Three legs hold a furnace jacket 114 mm ahead of its mounting flange, and this is the jacket end of the one that carries no water. With the flange face as datum and everything on one line parallel to the cell's axis, it enters a blind 4.1 mm socket in the jacket between 114 and 115.5 mm, and at the other end a 4.1 mm sleeve that spans 25 to 60 mm. A post fills that sleeve up to 40.5 mm, and a 2 mm vent crosses it at 42.5 mm. The leg takes 5 N sideways and about 70 N lengthways when the cell is handled level, with both ends held, and must adapt to the jacket's exact position at assembly. No gas may stay trapped at 1e-10 mbar, the bake is at 250 °C, and 60 are needed a year.

What is asked for is a stiff link that fits whatever distance the assembly jig sets, and that vents the blind socket at its end. I saw it from 316L tube, 4 mm outside with a 1 mm bore, and weld it to the jacket first and the sleeve last.

It is 71 mm long. With 1.5 mm in the jacket's socket it ends at 44.5 mm, so 15.5 mm lies in the sleeve and 4 mm stays free before the post. It can slide in that space until the weld fixes it.

The bore leads gas from the socket back to the gap, where the sleeve's vent lets it out. A solid rod would close the socket off.

The 1.5 mm wall keeps nearly all the stiffness of a solid rod: I = π/64 × (4⁴ − 1⁴) = 12.5 mm⁴. The end moment is 5 × 114 / 2 = 285 N·mm, and the bending stress 285 × 2 / 12.5 = 46 MPa. The lengthways load adds 70 / 11.8 = 6 MPa, and the sum is low for this steel.

The part in FreeCAD (millimetres):

```python
"""Strut. Its z = 0 is the end in the sleeve, 44.5 mm ahead of the flange face; z runs toward the jacket."""

import FreeCAD as App
import Part
from FreeCAD import Vector

LEG_D = 4
STRUT_WALL = 1.5
LEG_SOCKET = 1.5
STRUT_GAP = 4
SLEEVE_L = 35
SLEEVE_AT = 25
STRUT_BORE = LEG_D - 2 * STRUT_WALL
STRUT_AT = SLEEVE_AT + (SLEEVE_L + STRUT_GAP) / 2
JACKET_AT = 114
STRUT_L = JACKET_AT + LEG_SOCKET - STRUT_AT
d = LEG_D
bore = STRUT_BORE
length = STRUT_L

tube = Part.makeCylinder(d / 2, length)
tube = tube.cut(Part.makeCylinder(bore / 2, length + 2, Vector(0, 0, -1)))

result = tube
Part.show(result)
```
